A drone's lift motor has two 6003 ball bearings (17 × 35 × 10 mm) in one straight bore. Their outer rings must be kept apart.

- Bore of the aluminium housing: 34.98 mm. The lower bearing rests on a shoulder with a 31 mm opening; a circlip holds the upper one.
- Gap between the bearings: 22 mm, the same as a separate spacer between the inner rings.
- Parts up to 23 mm in diameter turn inside and must not be touched.
- Rotor thrust passes through the outer rings in either direction, up to about 420 N.
- It drops in by hand after the lower bearing.
- Sealed bearings, damp air, −20 to +45 °C.
- 1,600 a year, eight in each drone.

This is a plain ring, and its length is what counts: 22 mm, matched to the inner spacer. If the two differ, the bearings are preloaded or rattle. Turning lets both faces be cut square and parallel.

The outside is 34.7 mm, 0.28 mm under the housing's bore, so the ring drops in without scraping the bearing seat. The bore is 31 mm, the same as the opening in the shoulder below, so both outer rings are supported on a similar width. It stays 4 mm clear of everything that turns.

Thrust of 420 N on 191 mm² is only 2.2 MPa, so 6061 is ample and saves weight eight times over. It also expands with temperature like an aluminium housing. There are no grooves or flanges, and it fits either way up.

The model, in build123d:

```python
"""Outer bearing spacer."""

from build123d import *

BEARING_D = 35
BEARING_W = 10
BEARING_Z = (2, 34)
FAR = 2000


def drill(d, points, plane=Plane.XY, depth=None):
    """Holes square to a plane: through all, or so deep under it."""
    with BuildSketch(plane) as holes:
        with Locations(*points):
            Circle(d / 2)
    extrude(holes.sketch, amount=depth or FAR, dir=-plane.z_dir, both=not depth, mode=Mode.SUBTRACT)


def disc(d, first, last, plane=Plane.XY, mode=Mode.ADD):
    add(Solid.make_cylinder(d / 2, last - first, plane.offset(first)), mode=mode)


bore = 31
d = BEARING_D - 0.3

with BuildPart() as ring:
    disc(d, 0, BEARING_Z[1] - BEARING_Z[0] - BEARING_W)
    drill(bore, [(0, 0)])

result = ring.part
```
